Design the end cap for a 50 mm pivot pin. The pin stands out of a lug and carries a cylinder's eye on a swivel bearing; the cap clamps the bearing's ball, through a spacer, back against the lug.

From the lug's face: the pin ends at 53.5 mm, with an M12 thread in its middle that takes 31 mm of screw. The last spacer ends at 54 mm and measures 57 mm outside and 50.2 inside. The eye reaches from 2 to 52 mm. Its hole is 75 mm wide at the outer side and narrows to 68 between 2 and 13 mm. The eye turns on the pin, by about 27° at one end of the cylinder and 170° at the other, can tilt by some 2°, and must not come off even if its bearing breaks up. There's no steady load along the pin. Wet, gritty air. 1,000 a year.

A flat disc with one hole is enough: 5 mm S235, laser cut, tumbled to take off the burrs, and zinc plated against the wet.

The diameter comes from the eye. At 70 mm the disc is wider than the eye's 68 mm neck, so the eye can't slip over it if the bearing breaks up. It is still smaller than the 75 mm opening that it faces, and it lies 2 mm outside the eye, so the eye can swing.

The disc bears on the spacer's ring, and the pin's end lies 0.5 mm lower. The screw therefore clamps the ball first. If it is pulled hard the disc dishes, but by no more than 0.5 mm before it lands on the pin, so thicker plate isn't needed. The hole is 13.5 mm for the M12 screw.

The model, in OpenSCAD:

```openscad
// Pin cap. z = 0 is its face on the spacer, 54 mm out from the lug's face; z points away from the lug.

$fn = 96;

eps = 0.01;

clear_12 = 13.5;

edge = 70;
thick = 5;
screw = clear_12;

// A plate from z = 0 to thick, with a through hole for the screw.
difference() {
    cylinder(d = edge, h = thick);
    translate([0, 0, -eps])
        cylinder(d = screw, h = thick + 2 * eps);
}
```
